- Supports a 47 mm membrane over a flask, leads filtrate down and air out to a pump.
- Datum: wide end of the flask's male cone 40/35 (taper 1 in 10, 40 mm wide end, 35 mm long, narrow end up).
- Membrane seat: flat, at most 150 mm above the datum, open over 35 mm. A porous borosilicate 3.3 disc 38 × 4 mm supports the membrane and ends flush with the seat after 0.4 mm of lapping.
- Clamp: pushes up with 64 N on a flat 7 mm below the seat, at 24 to 27.5 mm radius. Its throat takes a 42 mm neck. It needs 18 mm of free height below that flat, outside the neck.
- Drip tube: 10 mm outside, with a 45° flare at its top; its tip lies 56 mm below the flare's start and at least 20 mm below the hose connection.
- Hose: 6.35 mm bore.
- 1 bar from outside; solvents; 121 °C.
- Needed: 6,000 a year.

The porous disc is borosilicate 3.3 and is fused in, so the base is the same glass, tooled from tube on a glass lathe with the hose arm fused on. That asks for round sections and radii at the seals. Only the socket and the seat are ground.

From the bottom up it has the 40/35 socket, a cap, a waist and a cup. The cap is 38 mm inside, so air passes round the drip tube to the arm. The waist has a 10.6 mm throat opening in a 45° cone, where the tube's flare hangs. The throat's top is 61 mm up, so the tip stays 5 mm inside the mouth and 41 mm below the arm's axis.

The cup widens to a 42 mm neck and a 58 mm flange, 7 mm thick, at 103 mm. A ledge 3.6 mm down carries the porous disc. Below the neck the cup narrows to 26 mm.

The arm's three barbs have 8.2 mm crests, 29% over the hose's bore.

The model, in FreeCAD:

```python
"""Base."""

import math

import FreeCAD as App
import Part
from FreeCAD import Vector

JOINT_R = 40 / 2
JOINT_LENGTH = 35
JOINT_TIP_R = JOINT_R - JOINT_LENGTH / 10 / 2
OPEN_R = 17.5  # 9.6 cm2 of the membrane is open
FRIT_R, FRIT_T = 19, 4 - 0.4  # a disc 4 thick, of which 0.4 is lapped off with the flange
FUSE_GAP = 0.3  # round frit and drip tube, so that they drop in; the flame closes it, which is not drawn
FLANGE_R = 29
NECK_R = 21
BASE_FLANGE = 7
FLANGE_FILLET, LEAD_IN = 1.5, 0.5  # at the rim and the neck of the flange's back; bevel of the socket's mouth
SEAT, CAP_TOP, CAP_R, CAP_WALL, LIP_R, WAIST_R, CUP_R = 103, 58, 21.5, 2.5, 23.5, 9, 13
DRIP_R = 5
THROAT_R, THROAT_Z = DRIP_R + FUSE_GAP, CAP_TOP + 3  # the drip tube's flare hangs in a 45 degree cone above the throat
BASE_OUTER = [(LIP_R, 0, 1.5), (LIP_R, 4, 1.5), (LIP_R - 1.5, 5.5, 2), (CAP_R, JOINT_LENGTH), (CAP_R, CAP_TOP - 2, 7), (WAIST_R, CAP_TOP + 1, 3),
              (CUP_R, CAP_TOP + 8, 5), (CUP_R, CAP_TOP + 14, 6), (NECK_R, SEAT - 20, 12), (NECK_R, SEAT - BASE_FLANGE, FLANGE_FILLET),
              (FLANGE_R, SEAT - BASE_FLANGE, FLANGE_FILLET), (FLANGE_R, SEAT, 1)]
SOCKET = [(JOINT_R + LEAD_IN, 0), (JOINT_R - LEAD_IN / 10 / 2, LEAD_IN), (JOINT_TIP_R, JOINT_LENGTH)]
BASE_ROOM = [(CAP_R - CAP_WALL, JOINT_LENGTH + 3, 3), (CAP_R - CAP_WALL, CAP_TOP - 4, 4.5), (THROAT_R, CAP_TOP - 1, 1), (THROAT_R, THROAT_Z),
             (CUP_R - CAP_WALL, THROAT_Z + CUP_R - CAP_WALL - THROAT_R, 3), (CUP_R - CAP_WALL, CAP_TOP + 15, 6), (OPEN_R, SEAT - 19, 10),
             (OPEN_R, SEAT - FRIT_T), (FRIT_R + FUSE_GAP, SEAT - FRIT_T), (FRIT_R + FUSE_GAP, SEAT)]
ARM_Z = 46
ARM_END = 65
ARM_R = 4.5
ARM_BORE_R = 1.8
BULB_R = 6.8
BULB_AT = 28
ARM_TIP_R, BARB_ROOT_R, BARB_R, BARB_PITCH = 6.35 / 2, 3.6, 4.15, 6
BARBS = [ARM_END - n * BARB_PITCH for n in (3, 2, 1)]
ARM_OUTER = [(8, CAP_R - 2), (5.2, BULB_AT - 5, 2.5), (BULB_R, BULB_AT, 3), (ARM_R, BULB_AT + 4, 3), (ARM_R, BARBS[0] - 2, 3),
             *[point for z in BARBS for point in ((BARB_ROOT_R, z + 1, 1.5), (BARB_R, z + 2.5, 1.5))], (ARM_TIP_R, ARM_END, 0.5)]
ARM_ROOM = [(4.5, CAP_R - 4), (3, BULB_AT - 5, 3), (4.5, BULB_AT, 2), (ARM_BORE_R, BULB_AT + 3.5, 3), (ARM_BORE_R, ARM_END)]


def outline(points, origin, x_dir, y_dir):
    """A polygon whose corners are rounded where a point has a third number."""
    corners = [origin + x_dir * p[0] + y_dir * p[1] for p in points]
    bends = []
    for i, (point, corner) in enumerate(zip(points, corners)):
        if len(point) == 2:
            bends.append([corner])
            continue
        radius = point[2]
        back = (corners[i - 1] - corner).normalize()
        ahead = (corners[(i + 1) % len(corners)] - corner).normalize()
        half = back.getAngle(ahead) / 2
        reach = radius / math.tan(half)
        middle = corner + (back + ahead).normalize() * (radius / math.sin(half) - radius)
        bends.append([corner + back * reach, middle, corner + ahead * reach])
    edges = []
    for bend, following in zip(bends, bends[1:] + bends[:1]):
        if len(bend) == 3:
            edges.append(Part.Arc(*bend).toShape())
        edges.append(Part.makeLine(bend[-1], following[0]))
    return Part.Face(Part.Wire(edges))


X, Y, Z = Vector(1, 0, 0), Vector(0, 1, 0), Vector(0, 0, 1)
base = outline([*BASE_OUTER[::-1], *SOCKET, *BASE_ROOM], Vector(0, 0, 0), X, Z).revolve(Vector(0, 0, 0), Z, 360)

arm = Vector(0, 0, ARM_Z)
arm_outer, arm_room = [
    outline([(0, profile[0][1]), *profile, (0, ARM_END)], arm, Y, X).revolve(arm, X, 360)
    for profile in (ARM_OUTER, ARM_ROOM)
]

result = base.fuse(arm_outer).removeSplitter().cut(arm_room)
Part.show(result)
```
